Two toothed belts in a robot arm share an upright intermediate shaft. This part holds the shaft's bearings and lets the lower belt be tensioned. Datum: shaft axis, and the arm's mounting pads (z 0).

- Pads: M4 threads at x ±13.5, y ±23.4, screwed from above with washers. Between them is an opening 40 mm long in x and 35 mm wide.
- Bearings: two, 10 × 26 × 8 mm, undersides at z −19 and +13, outer rings fixed. A spacer lies between the rings.
- Lower pulley: top at z −22.7. Its belt pulls along x with 311 N at z −31.5.
- Upper pulley: dished, rim bore 66 mm from z +11 up, web at z +25. Windows in it give access to the screws.
- Tension travel: at least 2 mm each way along x.
- Both bearings must be in line.
- Closed arm, warm to 70 °C; 1,200 a year.

The upper bearing has to stand inside the dished pulley and the lower one below the mounting pads, so the housing is a tube with a flange part way up. It is milled from 6061-T6, and both bearing seats are bored in one pass to keep them in line.

The tube is 32 mm outside, with 3 mm of wall round the bearings. It runs from z −20.5 to +24, which leaves 2.2 mm to the lower pulley and 1 mm to the upper one's web. A 1.5 mm lip at the bottom carries the lower outer ring. A circlip groove at the top holds the whole stack through the spacer.

The flange is 42 × 58 mm and 5 mm thick. Screw heads and washers then end at z +9.8, below the level of the turning rim at +11. Its four slots allow 2.5 mm each way, and the tube has room for that in the opening. The flange's straight front edge is where a force gauge pushes to set the belt.

The part in build123d (millimetres):

```python
"""Idler housing. Heights count from the robot's floor: the mounting pads are at 259.

Slides in its slots toward +x to take the lower belt; a force gauge on the flange's front edge, at +x, pushes it back.
"""

import math
from build123d import *

def polar(r, degrees, x=0, y=0):
    return x + r * math.cos(math.radians(degrees)), y + r * math.sin(math.radians(degrees))


def both_sides(*points):
    return [(x, side * y) for x, y in points for side in ((1, -1) if y else (1,))]


UP = (0, 0, 1)
LEAD_IN = 0.5
BEARING_PLAY = 0.01
ROLL_BELT_1_Z = 276
IDLER_SEAT = 259
IDLER_SLOT = 5
IDLER_CIRCLE = 54  # the screws are reached through the pulley's windows
IDLER_SCREWS = both_sides(polar(IDLER_CIRCLE / 2, 120), polar(IDLER_CIRCLE / 2, 60))
IDLER_BEARING, IDLER_BEARINGS_Z = (10, 26, 8), (240, ROLL_BELT_1_Z - 4)  # bearing 6000: k5 on the shaft, H7 in the housing; the upper one lies in the upper belt's plane
IDLER_D, IDLER_ENDS, IDLER_FLANGE, IDLER_CLIP = 32, (238.5, 283), (42, 58), (27.2, 1.3)  # groove for DIN 472 26
IDLER_LIP_D, IDLER_FLANGE_T, IDLER_SLOT_W = IDLER_BEARING[1] - 4, 5, 5


def section(*points, x=0, y=0):
    """Half a section through an upright axis, from (radius, height) points."""
    return Face(Wire.make_polygon([(x + r, y, z) for r, z in points]))


def turn(*points, x=0, y=0, mode=Mode.ADD):
    revolve(section(*points, x=x, y=y), Axis((x, y, 0), UP), mode=mode)


def cones(points, r0, z0, r1, z1, mode=Mode.ADD):
    """Upright bosses or cored holes, of radius r0 at z0 and r1 at z1."""
    add([Solid.revolve(section((0, z0), (r0, z0), (r1, z1), (0, z1), x=x, y=y), 360, Axis((x, y, 0), UP)) for x, y in points], mode=mode)


def pilot(d, z_mouth, z_floor, x=0, lead_in=LEAD_IN):
    """A bored seat with its lead-in."""
    way = math.copysign(1, z_floor - z_mouth)
    turn((0, z_mouth), (d / 2 + lead_in, z_mouth), (d / 2, z_mouth + way * lead_in), (d / 2, z_floor), (0, z_floor), x=x, mode=Mode.SUBTRACT)


def flat(z, x, y, width, height, r, angle=0):
    """A level rectangle with round corners."""
    with BuildSketch(Plane.XY.offset(z)) as sketch:
        with Locations((x, y)):
            RectangleRounded(width, height, r, rotation=angle)
    return sketch.sketch.face()


def slot(z, a, b, width):
    with BuildSketch(Plane.XY.offset(z)) as sketch:
        middle = ((a[0] + b[0]) / 2, (a[1] + b[1]) / 2)
        SlotCenterPoint(middle, b, width)
    return sketch.sketch.face()


IDLER_CLIP_Z = IDLER_BEARINGS_Z[1] + IDLER_BEARING[2] + 0.2
IDLER_BORE = IDLER_BEARING[1] + BEARING_PLAY


def idler_slots(z):
    return [slot(z, (x - IDLER_SLOT / 2, y), (x + IDLER_SLOT / 2, y), IDLER_SLOT_W) for x, y in IDLER_SCREWS]


(d, width), (z0, z1), r = IDLER_CLIP, IDLER_ENDS, IDLER_D / 2
with BuildPart() as housing:
    extrude(flat(IDLER_SEAT, 0, 0, *IDLER_FLANGE, 5), IDLER_FLANGE_T, dir=UP)
    turn((0, z0), (r - LEAD_IN, z0), (r, z0 + LEAD_IN), (r, z1), (0, z1))
    pilot(IDLER_BORE, z1, IDLER_BEARINGS_Z[0])
    cones([(0, 0)], IDLER_LIP_D / 2, z0, IDLER_LIP_D / 2, z1, Mode.SUBTRACT)
    cones([(0, 0)], d / 2, IDLER_CLIP_Z, d / 2, IDLER_CLIP_Z + width, Mode.SUBTRACT)
    extrude(idler_slots(IDLER_SEAT), IDLER_FLANGE_T, dir=UP, mode=Mode.SUBTRACT)

result = housing.part
```
